This plate closes the front of a track frame, carries the idler's two guides and ends the idler's recoil. Take the track's middle, the ground and the plate's front face as datum.

An inner wall, its face at u = −19.5, runs alongside up to the plate's front; behind the plate is a cover whose outer face is at u = 21; the cover's top falls outward by 17° from z = 70.5. The guides stand on the front face, each from 13 to 19 mm either side of the middle and from z = 19 to 59. Between them slides a fork, 33.2 wide and 12 thick, centred at z = 40. Its edges run in grooves in the guides, which reach out to 17 mm from the middle and run right up to the plate. Its 12 mm wide tail and a 12 mm spring must pass through; its shoulders must not. The first bottom roller, 21 in diameter and 20 wide, has its axis 7.5 behind the front face at z = 21.5. Its bearings' flanges, 11.6 in diameter, stand out 0.8 at each end.

Loads: the fork's blow when a stone drives it home, taken as 335 N beyond what the spring holds, and 110 N upward at the idler, up to 51 mm ahead. 600 a year, outdoors.

Three things have to get past this plate: the spring, the fork's tail and the first roller, which sticks out 3 mm in front. One arch serves them all. It is 23 mm wide, open below, and ends 47.5 mm above the ground. That leaves 1.5 mm beside the roller, 0.7 mm beside its bearings' flanges and 1.5 mm over the spring.

The fork's shoulders reach 16.6 mm from the middle, so 5.1 mm on each side lands on steel. At 335 N the pressure is 335 / (2 × 5.1 × 12) = 2.7 MPa, which leaves plenty for shock.

The idler's load makes 110 × 51 = 5.6 N m on the guides. They are welded on over nearly their full 40 mm height, to 3 mm plate. Mild steel suits the welding, and laser cutting gives the whole outline in one pass. The upper edge follows the cover's slope, with its outer corner rounded to match the bend. Powder coating follows with the frame.

The model, in build123d:

```python
"""Front plate. It carries the idler guides, and stops the fork at the end of its recoil.

x is u, the distance outward from the track's middle, and z is the height over the ground.
y = 0 is the middle of the plate's thickness, 1.5 behind its front face.
"""

import math
from build123d import *

THIN = 1.5
PLATE = 3
BEND_R = 2
CLEAR = {2: 2.4, 2.5: 2.9, 3: 3.4, 4: 4.5, 6: 7}  # clearance holes, by thread
IDLER_Z = 40
INSIDE = 19.5  # half the width between the walls
OUTER_U = INSIDE + THIN
ROOF_Z = 70.5
ROOF_SLOPE = 17
ARCH_W = 23
GUIDE_Z0 = 19
ROD_D = 6
SPRING_OD = 12


def tan(degrees):
    return math.tan(math.radians(degrees))


def outline(corners):
    """A face through the corners (x, y), or (x, y, radius) where one is rounded."""
    area = sum(a[0] * b[1] - b[0] * a[1] for a, b in zip(corners, [*corners[1:], corners[0]]))
    with BuildSketch() as sketch:
        Polygon(*[c[:2] for c in (corners if area > 0 else corners[::-1])], align=None)
        for x, y, radius in (c for c in corners if len(c) == 3):
            fillet(sketch.vertices().sort_by_distance((x, y, 0))[0], radius)
    return sketch.sketch


def roof_z(u):
    """The height of the side frame's sloping top."""
    return ROOF_Z - (u + INSIDE) * tan(ROOF_SLOPE)


top = [(-INSIDE, ROOF_Z)]
arch_z = IDLER_Z + SPRING_OD / 2 + 1.5
rod_hole = False

arch = [(ARCH_W / 2, GUIDE_Z0), (ARCH_W / 2, arch_z, 1.5)]
with BuildPart() as plate:
    with BuildSketch(Plane.XZ):
        add(outline([(-INSIDE, GUIDE_Z0), *top, (OUTER_U, roof_z(OUTER_U), BEND_R + THIN), (OUTER_U, GUIDE_Z0), *arch, *[(-u, *rest) for u, *rest in arch[::-1]]]))
        if rod_hole:
            with Locations((0, IDLER_Z)):
                Circle(CLEAR[ROD_D] / 2, mode=Mode.SUBTRACT)
    extrude(amount=PLATE / 2, both=True)

result = plate.part
```
